A drone's two-bladed folding propeller needs a lower hub half that bolts onto the flat top of the motor, which is the datum. The motor offers four M4 threads at ±8 and ±16 mm, and a round shaft head, 28 mm across and 3 mm high, to centre on. Each blade swings on a 14 mm steel sleeve, 20 mm long, 36 mm from the axis; its root, 31 mm across with its washers, fills the height from 12 to 27 mm. An upper hub half sits on the sleeves with its underside at 27.3 mm, and an M8 screw through each sleeve pulls the two together with 12 kN. At 2,050 rpm each blade pulls outward with 4.2 kN, slightly more than half of it on this part. On some motors a standing 18 mm tube passes through the middle. 240,000 a year.

Two opposite pulls of about 2.2 kN cross this part, so I join the pivots by a plate 4 mm thick, 100 mm long and 56 mm wide. At its weakest, through the screw holes, the plate keeps 93 mm², so the pull by itself makes at most 24 MPa. The blades pull higher up than the plate lies, and the walls above it take that bending, except in the 4 mm between the box and each pivot's pad. There only a rib, 6 mm wide and 11 mm high from the datum, helps the plate. The pull passes 8 mm above the middle of that section, and pull and bending together make up to about 125 MPa at the rib's top. Die-cast A380 yields at about 160 MPa, so it bears that, and gives the shape at this volume.

Pads 24.4 mm across lift the pivots to 12 mm. Each is tapped M8 right through and has a milled seat, 14.04 mm across and 1.5 mm deep, for the sleeve. The seats fix where the blades sit, so they are machined.

In the middle a hollow box, 40 by 52 mm, rises to 27 mm. It stiffens the plate, and a folding blade stops against it. It ends 0.3 mm under the upper half, so the screws clamp the sleeves and nothing else. The centre hole tapers to about 28.1 mm at the bottom, where it centres on the shaft head and leaves the way free for the tube.

The model, in CadQuery:

```python
"""Blade clamp."""

import cadquery as cq

BOTH = (1, -1)
SHAFT_HEAD = 28
BELL_TOP = 112
CLAMP_SCREWS = [(x * 8, y * 16) for x in BOTH for y in BOTH]
PIVOT_X = 36
CLAMP_H = 12
BLADE_ROOT_H = 14
BLADE_WASHER = 0.5
CAP_PLAY = 0.3
PIVOT_D = 14
PIVOT_SEAT = PIVOT_D + 0.04
CLAMP_SEAT = 1.5
BLADE_Z = BELL_TOP + CLAMP_H + BLADE_WASHER + BLADE_ROOT_H / 2
CAP_Z = BLADE_Z + BLADE_ROOT_H / 2 + BLADE_WASHER + CAP_PLAY


def oblong(w, h, r):
    return cq.Sketch().rect(w, h).vertices().fillet(r)


def clamp_outline():
    points = [(PIVOT_X + 14, -9), (PIVOT_X + 14, 9), (26, 16), (14, 28), (-14, 28), (-26, 16), (-PIVOT_X - 14, 9), (-PIVOT_X - 14, -9), (-26, -16), (-14, -28), (14, -28), (26, -16)]
    return cq.Sketch().polygon(points + points[:1]).vertices().fillet(9)


PIVOTS = [(s * PIVOT_X, 0) for s in BOTH]


def clamp_casting():
    top = CAP_Z - BELL_TOP - CAP_PLAY  # the cap seats on the sleeves only
    base = cq.Workplane("XY")
    floor = cq.Workplane("XY", origin=(0, 0, 4))
    rim = cq.Workplane("XY", origin=(0, 0, top))
    return (
        base.placeSketch(clamp_outline()).extrude(4, taper=2)
        .union(floor.pushPoints(PIVOTS).circle(24.4 / 2).extrude(CLAMP_H - 4, taper=2))
        .union(floor.rect(2 * PIVOT_X, 6).extrude(CLAMP_H - 5, taper=3))
        .union(floor.placeSketch(oblong(40, 52, 15)).extrude(top - 4, taper=1.5))
        .cut(rim.placeSketch(oblong(34.5, 46.5, 12)).extrude(4 - top, taper=2.1))
        .cut(floor.circle((SHAFT_HEAD + 0.7) / 2).extrude(-4, taper=4.5))
        .cut(base.pushPoints(CLAMP_SCREWS).circle(5 / 2).extrude(4, taper=4.5))
    )


result = (
    clamp_casting()
    .copyWorkplane(cq.Workplane("XY", origin=(0, 0, CLAMP_H)))
    .pushPoints(PIVOTS)
    .cboreHole(8, PIVOT_SEAT, CLAMP_SEAT)
)
```
